A robot's lift stands inside an upright octagonal cover in two halves, and this is the rear half. It must come off sideways with the lift in place. Heights are from its lower edge, which rests on a ring; angles are from its middle face. A deck 540 mm across flats sinks inside it. A hood 587 mm across flats inside slides over it, and its lower edge rises to 745 mm. Two service doors, 206 x 296 mm, lie on the faces at -45° and 0°, centred 160 and 610 mm high, each with six M4 screws in two columns 190 mm apart, at 130 mm pitch. Cables enter through a grommet for a 60 mm hole in the +45° face, 75 mm high and 42 mm from that face's middle toward the 0° face. Inside the edge at +90° lies a strap of the front half, with three M4 nuts 370, 560 and 750 mm high, 10 mm from the plane between the halves. 60 are needed a year.

Between deck and hood there are 23.5 mm on each side. At 560 mm across flats, in 1.52 mm sheet, the cover leaves 8.5 mm to the deck and 13.5 mm to the hood, which must also pass the doors and their screw heads.

It is 780 mm high, so the hood still overlaps it by 35 mm at the top of its stroke.

One blank of DC01 steel is laser cut with every opening and then bent four times by 45°, over 3 mm inner radius. That gives three whole faces and two half ones, and the half draws off without catching. It stops 0.25 mm short of the middle plane at each edge.

Each face is 232 mm wide, enough for a door. The door openings are 170 x 260 mm, so a door laps its opening by 18 mm all round, and pressed-in M4 nuts fit in that margin. Three holes along one edge take the screws of the seam.

The part in FreeCAD (millimetres):

```python
"""Shroud rear. The cables enter through it"""

import math
import FreeCAD as App
import Part
from FreeCAD import Vector

UP = Vector(0, 0, 1)
FRONT = Vector(0, -1, 0)
CLEAR = {3: 3.4, 4: 4.5, 5: 5.5, 6: 6.6, 8: 9, 10: 11, 12: 13.5}
CLINCH = {4: (5.4, 7.9), 5: (6.4, 8.7)}  # self-clinching nuts: hole, body
SKIN = 1.52
SHEET = 3.04


def circle(pcd, count, start=0):
    """Points on a bolt circle."""
    return [polar(pcd / 2, start + k * 360 / count) for k in range(count)]


def polar(r, angle):
    return r * math.cos(math.radians(angle)), r * math.sin(math.radians(angle))


def row(count, pitch, middle=0):
    return [middle + (k - (count - 1) / 2) * pitch for k in range(count)]


def grid(xs, ys):
    return [(x, y) for x in xs for y in ys]


def both(size, middle=0):
    return middle - size / 2, middle + size / 2


FLOOR_TOP = 67
SHROUD = 560
SHROUD_TOP = 850
SKIN_RADIUS = 3
DOOR_WAY = (170, 260)
DOORS = [(-45, 160), (0, 610)]
DOOR_SCREWS = grid(both(190), row(3, 130))
SEAM = 0.5
STRAP_Z = 630
STRAP_SCREWS = grid((-10,), row(3, 190))


def drill(shape, d, points, way, depth):
    return shape.cut([Part.makeCylinder(d / 2, depth, p, way) for p in points])


def outline(points, radius=0):
    """A polygon with rounded corners; a third number at a point is its own radius."""
    corners = [Vector(p[0], p[1], 0) for p in points]
    arcs, ends = [], []
    for k, p in enumerate(points):
        corner = corners[k]
        r = p[2] if len(p) > 2 else radius
        if not r:
            arcs.append(None)
            ends.append((corner, corner))
            continue
        a = (corners[k - 1] - corner).normalize()
        b = (corners[(k + 1) % len(corners)] - corner).normalize()
        half_angle = a.getAngle(b) / 2
        setback = r / math.tan(half_angle)
        middle = corner + (a + b).normalize() * (r / math.sin(half_angle) - r)
        start, end = corner + a * setback, corner + b * setback
        arcs.append(Part.Arc(start, middle, end).toShape())
        ends.append((start, end))
    edges = []
    for k, arc in enumerate(arcs):
        if arc:
            edges.append(arc)
        edges.append(Part.LineSegment(ends[k][1], ends[(k + 1) % len(ends)][0]).toShape())
    return Part.Face(Part.Wire(edges))


def rectangle(x, y, radius=0):
    return outline([(x[0], y[0]), (x[1], y[0]), (x[1], y[1]), (x[0], y[1])], radius)


def octagon(across):
    return circle(across / math.cos(math.pi / 8), 8, 22.5)


def folded(points, thick, radius, length):
    """Sheet along z, whose outside follows the points; the metal lies to their left."""
    ways = [Vector(b[0] - a[0], b[1] - a[1], 0).normalize() for a, b in zip(points, points[1:])]
    lefts = [Vector(-w.y, w.x, 0) for w in ways]
    inner, outer = [], []
    for k, p in enumerate(points):
        a, b = lefts[max(k - 1, 0)], lefts[min(k, len(lefts) - 1)]
        q = Vector(p[0], p[1], 0) + (a + b) * (thick / (1 + a.dot(b)))
        turn = 0 if k in (0, len(points) - 1) else a.cross(b).z
        outer.append((*p, 0 if not turn else radius + thick * (turn > 0)))
        inner.append((q.x, q.y, 0 if not turn else radius + thick * (turn < 0)))
    return outline(outer + inner[::-1]).extrude(Vector(0, 0, length))


def half_octagon(across):
    """From the middle of one flat round to the middle of the opposite one."""
    corners = octagon(across)
    return [(SEAM / 2, -across / 2), *corners[6:], *corners[:2], (SEAM / 2, across / 2)]


SHROUD_Z = FLOOR_TOP + SHEET
SHROUD_WAY, SHROUD_WAY_Y, SHROUD_WAY_Z = 60, 168, 75
SHROUD_WAY_FACE = App.Placement(
    Vector(SHROUD / 2 * math.sqrt(2) - SHROUD_WAY_Y, SHROUD_WAY_Y, SHROUD_WAY_Z),
    App.Rotation(UP, Vector(1, 1, 0)),
)
DOOR_FACES = [
    App.Placement(
        Vector(*polar(SHROUD / 2, a), z),
        App.Rotation(Vector(*polar(1, a + 90), 0), UP, Vector(*polar(1, a), 0), "ZXY"),
    )
    for a, z in DOORS
]


def panel(across, low, top):
    """Half a cover, which is drawn off along x. A strap is welded inside its edge at -y, and the other half's strap is screwed inside that at +y."""
    sheet = folded(half_octagon(across), SKIN, SKIN_RADIUS, top - low)
    screws = [Vector(-x, across / 2, STRAP_Z - low + z) for x, z in STRAP_SCREWS]
    return drill(sheet, CLEAR[4], screws, FRONT, SKIN)


half = panel(SHROUD, SHROUD_Z, SHROUD_TOP)
half = drill(half, SHROUD_WAY, [SHROUD_WAY_FACE.multVec(UP)], SHROUD_WAY_FACE.Rotation.multVec(-UP), 5)
for face in DOOR_FACES:
    door_way = rectangle(*map(both, DOOR_WAY), 10).translated(Vector(0, 0, -2 * SKIN))
    door_way = door_way.extrude(Vector(0, 0, 4 * SKIN))
    half = half.cut(door_way.transformed(face.toMatrix()))
    screws = [face.multVec(Vector(x, y, 1)) for x, y in DOOR_SCREWS]
    half = drill(half, CLINCH[4][0], screws, face.Rotation.multVec(-UP), 5)

result = half
Part.show(result)
```
